The gears of a dial vacuum gauge run between two plates. This front one also holds them to the gauge's stem. Positions are from the pointer's axis, seen from the front.

- Bearings for two 1.47 mm pivots, with 0.03 mm of play: the pointer's shaft at the datum, the sector's arbor 14.29 mm right and 8.25 below.
- Two pillars with 3 mm shoulders and 1.6 mm ends, fixed for good: 8.15 mm left, 4.93 up; and 13.5 right, 1.0 below.
- The stem offers a flat seat behind the plate, 14 mm wide, from 8 mm below down to a ledge at 12.8 that must set the movement's angle. Two M2 screws, heads 1.3 mm high, stand 4 mm either side, 10.2 below.
- From seat to dial there is 3 mm, screw heads included.
- Under 0.1 N across a bearing; 30 N backward at the datum when the pointer is pressed on; pump vibration; -50 to +60 °C, dry.
- 50,000 a year.

Everything here is holes in one plane, so the plate is stamped from 0.8 mm brass strip. With 1.3 mm screw heads on top it takes 2.1 of the 3 mm in front of the seat.

The two bearing holes are reamed to 1.5 mm after stamping, because a punched wall is too rough and tapered for 0.03 mm of play. They lie 16.5 mm apart.

The pillar holes are 1.7 mm, and the pillars' ends are spread over them. The outline runs 2.6 mm outside the pillar and arbor centres, leaving at least 1.75 mm of metal round those holes.

A foot 14 mm wide reaches down to the stem's ledge. Pressing the pointer on bends it with 30 x 8 / (14 x 0.8² / 6) = 161 MPa, which half-hard strip bears. The screw holes are 2.2 mm and would let the plate twist; the foot's straight lower edge on the ledge squares it before the screws are tightened.

The part in build123d (millimetres):

```python
"""Front plate."""

from math import cos, radians, sin
from build123d import *

SQUARE = 14
STEP_Y = -12.8
MOVEMENT_HOLES = [(-4, -10.2), (4, -10.2)]
M2_CLEAR = 2.2
MODULE = 0.3
PINION_TEETH = 10
WHEEL_TEETH = 100
PLATE_T = 0.8
PLATE_RIM = 2.6
PILLAR_D = 3
PILLAR_HOLE = 1.7
PIVOT_HOLE = 1.5
ARBOR_ANGLE = -30
HAIR_T = 0.05
HAIR_TURNS = 8
HAIR_GROWTH = 1.08
HAIR_START = 2.4
HAIR_KNEE = 0.2


def radial(r, angle):
    return Vector(r * cos(radians(angle)), r * sin(radians(angle)))


ARBOR = radial(MODULE * (PINION_TEETH + WHEEL_TEETH) / 2, ARBOR_ANGLE)
HAIR_RADII = [HAIR_START * HAIR_GROWTH ** k for k in range(2 * HAIR_TURNS)]  # half turns
HAIR_HOOK = (PILLAR_D + HAIR_T) / 2
HAIR_POST = Vector(HAIR_START + 2 * (sum(HAIR_RADII[1::2]) - sum(HAIR_RADII[::2])) + HAIR_HOOK, -HAIR_KNEE)
HAIR_ANGLE = ARBOR_ANGLE + 180
PILLARS = [HAIR_POST.rotate(Axis.Z, HAIR_ANGLE), Vector(13.5, -1)]
foot = True

with BuildPart() as piece:
    with BuildSketch():
        Polygon(PILLARS[0], ARBOR, PILLARS[1], align=None)
        offset(amount=PLATE_RIM)
        if foot:
            with Locations((0, STEP_Y)):
                RectangleRounded(SQUARE, PILLARS[0].Y - STEP_Y, PLATE_T, align=(Align.CENTER, Align.MIN))
            with Locations(*MOVEMENT_HOLES):
                Circle(M2_CLEAR / 2, mode=Mode.SUBTRACT)
    extrude(amount=PLATE_T)
    with Locations((0, 0), ARBOR):
        Hole(PIVOT_HOLE / 2)
    with Locations(*PILLARS):
        Hole(PILLAR_HOLE / 2)

result = piece.part
```
